One upper track a year is needed for the sliding bar of a robot's arm. It fits between two side plates 28 mm apart; measured from the shoulder axis, M5 bolts cross it 34 mm up at 195, 105 and 55 mm behind and 55 mm ahead, and 6 mm dowels at 150 and 30 mm behind. A roller in the bar's tail, 22 mm across and 15.5 mm wide, presses up against it with its crown 28 mm above the axis, rolls from 198 to 73 mm behind, carries 600 N in use and 2 kN if the arm is caught, and has to be kept central. The bar's top lies at 25 mm, an air cylinder's underside at 42 mm, and a guide collar is screwed to the front end, 92 mm ahead, by two M4 screws 14 mm apart, also 34 mm up.

The roller needs a floor to push on and walls to keep it central. A groove 16 mm wide and 2 mm deep does both: the 15.5 mm roller has 0.25 mm on each side, so the bar's tail can't wander.

The strip is sawn from 6061-T6 flat bar, 28 mm wide to fill the gap between the plates, and grooved on the mill. It reaches from 26 to 40 mm above the axis, which leaves 1 mm over the bar and 2 mm under the cylinder. At 304 mm long, it ends 3 mm behind the roller's rearmost edge.

Bolts and dowels hold it every 45 to 50 mm under the roller's path: 2,000 N x 50 mm / 4 / 680 mm³ = 37 MPa at the grooved section. The dowel holes are reamed to 5.98 mm to grip. Two M4 threads, 15 mm deep, take the collar.

The model, in CadQuery:

```python
"""Guide strip."""

import math
import cadquery as cq

PITCH = {3: 0.5, 4: 0.7, 5: 0.8, 6: 1, 8: 1.25, 10: 1.5}  # metric coarse threads
CLEAR = {3: 3.4, 4: 4.5, 5: 5.5, 6: 6.6, 8: 9}  # their clearance holes
EDGE = 0.5  # lead-in of shafts and bores
DOWEL_TIGHT = 0.02  # the hole that holds a dowel is reamed this much under size
BAR_W = 20
BAR_WALL = 2
STRIP_W, STRIP_IN, TRACK_Z, STRIP_OUT = 28, 26, 28, 40  # guide strips, grooved for the tail rollers
SLEEVE_NOSE = 92
TOP_STRIP = (-212, SLEEVE_NOSE)
SLEEVE_ROW = 34
TOP_BOLTS = (-195, -105)
SPROCKET_BOLTS = (-55, 55)
SLEEVE_DOWEL = 6
TOP_DOWELS = (-150, -30)
COLLAR_SCREWS = 7


def tan(degrees):
    return math.tan(math.radians(degrees))


def tapped(size, length):
    """A drilled and tapped hole as a solid, from the origin along -x."""
    pitch = PITCH[size]
    r = (size - pitch) / 2
    depth = length + 3 * pitch
    return (
        cq.Workplane("XY")
        .polyline([
            (0, 0),
            (0, size / 2),
            (-length, size / 2),
            (-length, r),
            (-depth, r),
            (-depth - r / tan(59), 0),
        ])
        .close()
        .revolve(360, (0, 0), (1, 0))
    )


TRACK_W = BAR_W - 2 * BAR_WALL

span = TOP_STRIP
length = span[1] - span[0]

strip = (
    cq.Workplane("XY", origin=(span[0], 0, STRIP_IN))
    .box(length, STRIP_W, STRIP_OUT - STRIP_IN, centered=(False, True, False))
)
track = (
    cq.Workplane("XY", origin=(span[0], 0, 0))
    .box(length, TRACK_W, TRACK_Z, centered=(False, True, False))
)
strip = strip.cut(track)

# The dowels enter on the side of y.
side_plane = cq.Workplane("XZ", origin=(0, -STRIP_W / 2, SLEEVE_ROW))
bolt_holes = (
    side_plane
    .pushPoints([(x, 0) for x in TOP_BOLTS + SPROCKET_BOLTS])
    .circle(CLEAR[5] / 2)
    .extrude(-(STRIP_W + 1))
)
strip = strip.cut(bolt_holes)

ream = SLEEVE_DOWEL - DOWEL_TIGHT
strip = (
    strip.copyWorkplane(side_plane)
    .pushPoints([(x, 0) for x in TOP_DOWELS])
    .cskHole(ream, ream + 2 * EDGE, 90)
)

for s in (-1, 1):
    strip = strip.cut(tapped(4, 15).translate((SLEEVE_NOSE, s * COLLAR_SCREWS, SLEEVE_ROW)))

result = strip
```
